Inside the robot's hand a 12 mm shaft runs in two 12 × 24 × 6 mm ball bearings and drives the tool flange. The outer bearing's front face, your datum, lies flush with the floor of a round 42 mm recess in the aluminium hand. Keep that bearing from working forward. Its inner ring turns and is 16 mm across at the rim; its outer ring starts at about 20 mm.

Starting 4 mm ahead of the datum, a 20 mm hub turns with the shaft at up to 4,200 rpm, so nothing may stand up that far. The mitre gear behind pushes forward with about 14 N at peak torque; allow 100 N in all. The space is greased. Build rate: 300 robots a year, one each.

With 100 N to hold and 4 mm of room, a thin screwed washer is enough. It is turned and parted from 6061 bar, 2.5 mm thick, which leaves 1.5 mm to the turning hub.

The 20 mm bore covers the outer ring's face and clears the inner ring's rim by 2 mm all round. The outside is 41.6 mm, an easy drop into the 42 mm recess, which also centres it.

Three M3 countersunk screws on a 31 mm circle hold it. Their heads end flush, which caps would not, and the countersink takes 1.7 of the 2.5 mm. On that circle the threads keep 2 mm of metal to the bearing's bore, and the heads about 2 mm to the washer's rim. Tumbling takes off the burrs before it goes in beside a bearing.

The model, in OpenSCAD:

```openscad
// Bearing retainer.

$fn = 96;
eps = 0.01;

CLEAR_3 = 3.4;  // clearance hole for M3

RETAINER_T = 2.5;
RETAINER_D = 42;
RETAINER_BORE = 20;
RETAINER_CHAMFER = 0.2;
SCREW_CIRCLE = 31;
SCREW_COUNT = 3;
SINK_D = 2.24 * 3;

// Places children evenly on a circle.
module circle_of(diameter, count, start = 0) {
    for (k = [0 : count - 1])
        rotate([0, 0, start + 360 * k / count])
            translate([diameter / 2, 0, 0])
                children();
}

// A countersunk through hole, down from a face at z = 0.
module countersunk(d, sink, depth) {
    r = d / 2;
    wide = sink / 2;
    rotate_extrude()
        polygon([
            [0, -depth - eps],
            [r, -depth - eps],
            [r, r - wide],
            [wide + eps, eps],
            [0, eps]
        ]);
}

module retainer_blank() {
    inner = RETAINER_BORE / 2;
    outer = RETAINER_D / 2 - 0.2;
    c = RETAINER_CHAMFER;
    rotate_extrude()
        polygon([
            [inner, 0],
            [outer, 0],
            [outer, RETAINER_T - c],
            [outer - c, RETAINER_T],
            [inner + c, RETAINER_T],
            [inner, RETAINER_T - c]
        ]);
}

difference() {
    retainer_blank();
    translate([0, 0, RETAINER_T])
        circle_of(SCREW_CIRCLE, SCREW_COUNT, 90)
            countersunk(CLEAR_3, SINK_D, RETAINER_T);
}
```
